Between two conveyor belts that run side by side on a robot, a slot must be covered so that fingers and labels stay out. Put the datum midway between the belts, at the height of their tops. The belt edges are at x = ±45 and the gap beside each may be 5 at most. The belts can wander by 1 either way. Under them lie slider beds, which reach in to x = ±41 and out to y = ±330, with their tops 1.5 below the datum. The rollers are 67 across, with their axes at y = ±381 and 35 below the datum, and their ends reach in to x = ±35; one roller of each belt slides 18 inward when the belt is changed. Two aluminium side plates, 12.7 thick and centred on x = ±25.65, offer a seat 3.04 below the datum; they belong to separate modules that may be slightly out of line. The one at x = +25.65 has M3 threads at y = ±100 and ±300. Lifting eyes between the plates reach up to 5 below the datum. Parcels of up to 100 kg lie across both belts and must not drag on this part. One robot takes one, so 400 a year.

There are only 3.04 mm between seat and belt tops, and parcels must ride clear. A 1.9 mm strip of S235 fills the height and stays 1.1 below the belts. At 80 wide it leaves 5 to each belt edge and 1 to the slider beds, which close the gap from below. Past the beds' ends 80 would be too narrow: a belt that wanders outward by 1 would open the gap to 6, where 5 is allowed. So the strip is 84 wide from y = ±332 to its ends, which leaves 3 there, and 4 at worst, and a slit of 2 to the beds' ends.

The strip rests on both side plates, which stand 38.6 apart, so it doesn't need ribs, and its flat underside passes 2 above the lifting eyes. All four screws go into one plate: the other module can be out of line without straining it, and the strip lifts off quickly when the eyes are needed. It must also come off before a belt is changed, as the roller that slides inward would strike its end after about 4.

M3 countersunk heads lie flush. The holes are 4.5, wider than the thread needs, so that the countersink leaves a land of 0.7 and not a knife edge. It is laser cut to 736 long, which keeps its ends 1 clear of the rollers, drilled, chamfered on both faces for hands and labels, and powder coated.

The model, in OpenSCAD:

```openscad
// Centre strip. z = 0 is its top face, 1.14 below the belts' tops; the chamfers along its edges aren't drawn.

$fn = 96;

LIGHT = 1.9;
THICK = 12.7;
SINK_3 = 6.9;  // M3 countersink for ISO 10642
BELT_X = 282;
STRIP_W = 80;
STRIP_L = 736;
STRIP_T = LIGHT;
STRIP_SCREW_Y = [100, 300];
STRIP_END_W = 84;  // wider past the slider beds, where nothing else closes the gap beside a belt
STRIP_END_Y = 332;
SIDE_X = 250;
SIDE_MID = SIDE_X + THICK / 2;
STRIP_HOLE = 4.5;  // wide enough for the countersink to leave a land
BOTH = [1, -1];
eps = 0.01;

STRIP_SCREWS = [for (y = STRIP_SCREW_Y, j = BOTH) [BELT_X - SIDE_MID, j * y]];  // into one module only, so that the two needn't line up

module rounded_rectangle(w, l, r) {
    offset(r = r)
        square([w - 2 * r, l - 2 * r], center = true);
}

// Through hole with a 90 degree countersink, down from z = 0
module countersunk_hole(d, sink, depth) {
    translate([0, 0, -depth - eps])
        cylinder(h = depth + 2 * eps, d = d);
    translate([0, 0, -sink / 2])
        cylinder(h = sink / 2 + eps, r1 = 0, r2 = sink / 2 + eps);
}

difference() {
    translate([0, 0, -STRIP_T])
        linear_extrude(height = STRIP_T)
            difference() {
                rounded_rectangle(STRIP_END_W, STRIP_L, 3);
                for (i = BOTH)
                    translate([i * (STRIP_W + 20) / 2, 0])
                        square([20, 2 * STRIP_END_Y], center = true);  // room for the slider beds
            }
    for (p = STRIP_SCREWS)
        translate(p)
            countersunk_hole(STRIP_HOLE, SINK_3, STRIP_T);
}
```
